- Upper half of a spacer between a heavy robot's wrist and its tool. It is bolted to the robot first; the lower half then covers those screws.
- Datum: joint face, z = 0. Robot face at z = 33.4. Diameter 241.3 mm. Under 8 kg.
- Robot, 200 mm circle: M16 socket screws every 30° from 0°; M12 every 30° from 15°, except 12 mm slip-fit dowels at 45° and 225°, 19.1 deep.
- Lower half: flat face with a 124.97 mm centring boss, 8 high. Fifteen M12 screws, 150 mm circle, every 22.5° from 22.5°, reach z = 23.2 at 56 kN each.
- Dowel 16 m6 x 30 at 0° on that circle, 6 mm proud of the joint face, removable.
- Centring disc on the robot face: spigot 62.97 x 3 mm; six M3 screws, 80 mm circle, every 60° from 30°, reach 3.4 mm.
- 3,290 Nm bending, 3,160 Nm torsion. Damp air.
- 0° must show at the rim.
- 150 a year.

Steel C45 suits the pressed dowel and threads that are undone and reused. At 150 a year I turn the plate from sawn bar, drill it from both faces and zinc plate it.

The robot screws are counterbored from the joint face, 16.4 mm deep for M16 and 15.4 for M12, so the lower half lies flat over their heads. At least 17 mm of steel stays beneath them.

The 125 H7 recess is 9 mm deep, so the 8 mm boss can't bottom. A 120 mm pocket goes on to 25 mm and takes out another 1.2 kg, for a plate of 7.3 kg. The 8.4 mm web that remains holds the M3 threads. The spigot's seat is 3.5 mm deep, which leaves 0.5 mm under it.

The dowel's seat is reamed to 15.98 mm for a press fit, with a shoulder at 24 mm that sets the 6 mm standing out. A 10 mm hole behind it vents the seat and admits a drift. A half-round rim notch marks 0°.

The part in FreeCAD (millimetres):

```python
"""Robot plate. Steel half; z = 0 is the joint face, and the notch lies on +x."""

import math

import FreeCAD as App
import Part
from FreeCAD import Vector

OUTER_D = 241.3
PLATE_H = 33.4
RIM_CHAMFER = 1
LEAD_IN = 0.5  # chamfer on the edges of the bores
ROOT_R = 0.5  # at the shoulders of the fits
NOTCH_D = 10
NOTCH_L = 16.5  # in each half
FLANGE_PCD = 200
RECESS_D = 125
DOWEL_ANGLES = [45, 225]
M12_ANGLES = [a for a in range(15, 360, 30) if a not in DOWEL_ANGLES]
M16_ANGLES = range(0, 360, 30)
SLIP_D = 12.04  # slip fit for an ISO 8734 dowel of 12: 12.035 to 12.060
DOWEL_HOLE_DEPTH = 19.1
M3, M12, M16 = 3, 12, 16
CLEARANCE = {M12: 12.7, M16: 17}
CBORE = {M12: 19.3, M16: 25.5}
CBORE_DEPTH = {M12: 15.4, M16: 16.4}
REAM_DRILL, REAM_ROOM = 11.8, 1.5  # the drilled hole under a reamed one
DRILL_POINT = 140
JOIN_PCD = 150
JOIN_PLACES = 16
PIN_ANGLE, *JOIN_ANGLES = [i * 360 / JOIN_PLACES for i in range(JOIN_PLACES)]
KNOCK_OUT_D = 10  # behind the dowel
PLATE_RECESS_DEPTH = 9
PIN_L = 30
PIN_OUT = 6  # the dowel stands this far out of the plate, so the boss enters first
PRESS_D, PRESS_DRILL = 15.98, 15.8  # the dowel is pressed down to the drill's flat floor
CAVITY_D, CAVITY_R = 120, 1.6
PLATE_POCKET_DEPTH = 25
CENTRE_D = 51
BOSS_PCD = 80
BOSS_ANGLES = range(30, 360, 60)
SEAT_D = 63
SEAT_DEPTH = 3.5


def ring(pcd, angles):
    """Places on a bolt circle."""
    return [Vector(pcd / 2 * math.cos(math.radians(a)), pcd / 2 * math.sin(math.radians(a)), 0) for a in angles]


def circles(part, *sizes):
    """The circular edges at each (diameter, height)."""
    return [
        e for e in part.Edges
        if isinstance(e.Curve, Part.Circle)
        and any(abs(2 * e.Curve.Radius - d) + abs(e.Curve.Center.z - z) < 0.001 for d, z in sizes)
    ]


def point_length(d):
    return d / 2 / math.tan(math.radians(DRILL_POINT / 2))


def reamed_hole(d, depth):
    """The cutter for a reamed hole, down from the origin."""
    drill_depth = depth + REAM_ROOM
    down = Vector(0, 0, -1)
    reamed = Part.makeCylinder(d / 2, depth, Vector(0, 0, 0), down)
    drilled = Part.makeCylinder(REAM_DRILL / 2, REAM_ROOM, Vector(0, 0, -depth), down)
    point = Part.makeCone(REAM_DRILL / 2, 0, point_length(REAM_DRILL), Vector(0, 0, -drill_depth), down)
    return reamed.multiFuse([drilled, point])


def cut_holes(part, places, d, depth):
    """Round holes, up from the joint face."""
    for place in places:
        part = part.cut(Part.makeCylinder(d / 2, depth, place))
    return part


seat_floor = PLATE_H - SEAT_DEPTH
seat = Part.makeCylinder(SEAT_D / 2, SEAT_DEPTH, Vector(0, 0, seat_floor))

centre = [Vector(0, 0, 0)]
plate = Part.makeCylinder(OUTER_D / 2, PLATE_H)
plate = cut_holes(plate, centre, CENTRE_D, PLATE_H)
plate = cut_holes(plate, centre, CAVITY_D, PLATE_POCKET_DEPTH)
plate = cut_holes(plate, centre, RECESS_D, PLATE_RECESS_DEPTH)
plate = plate.cut(seat)

plate = plate.makeChamfer(RIM_CHAMFER, circles(plate, (OUTER_D, 0), (OUTER_D, PLATE_H)))
plate = plate.makeChamfer(LEAD_IN, circles(
    plate, (RECESS_D, 0), (CAVITY_D, PLATE_RECESS_DEPTH), (CENTRE_D, PLATE_POCKET_DEPTH),
    (CENTRE_D, seat_floor), (SEAT_D, PLATE_H)))
plate = plate.makeFillet(ROOT_R, circles(plate, (RECESS_D, PLATE_RECESS_DEPTH), (SEAT_D, seat_floor)))
plate = plate.makeFillet(CAVITY_R, circles(plate, (CAVITY_D, PLATE_POCKET_DEPTH)))

# To the robot: screw heads sink into the joint face
for size, angles in (M16, M16_ANGLES), (M12, M12_ANGLES):
    places = ring(FLANGE_PCD, angles)
    plate = cut_holes(plate, places, CLEARANCE[size], PLATE_H)
    plate = cut_holes(plate, places, CBORE[size], CBORE_DEPTH[size])
dowel_hole = reamed_hole(SLIP_D, DOWEL_HOLE_DEPTH)
for place in ring(FLANGE_PCD, DOWEL_ANGLES):
    plate = plate.cut(dowel_hole.translated(place + Vector(0, 0, PLATE_H)))

# To the lower half: threaded holes, and the dowel's seat
pin_place = ring(JOIN_PCD, [PIN_ANGLE])
plate = cut_holes(plate, ring(JOIN_PCD, JOIN_ANGLES), M12, PLATE_H)
plate = cut_holes(plate, pin_place, KNOCK_OUT_D, PLATE_H)
plate = cut_holes(plate, pin_place, PRESS_DRILL, PIN_L - PIN_OUT)
plate = cut_holes(plate, pin_place, PRESS_D, PIN_L - PIN_OUT - REAM_ROOM)

# To the centring disc: threads through the web
plate = cut_holes(plate, ring(BOSS_PCD, BOSS_ANGLES), M3, PLATE_H)

# Alignment notch
plate = cut_holes(plate, [Vector(OUTER_D / 2, 0, 0)], NOTCH_D, NOTCH_L)

result = plate.removeSplitter()
Part.show(result)
```
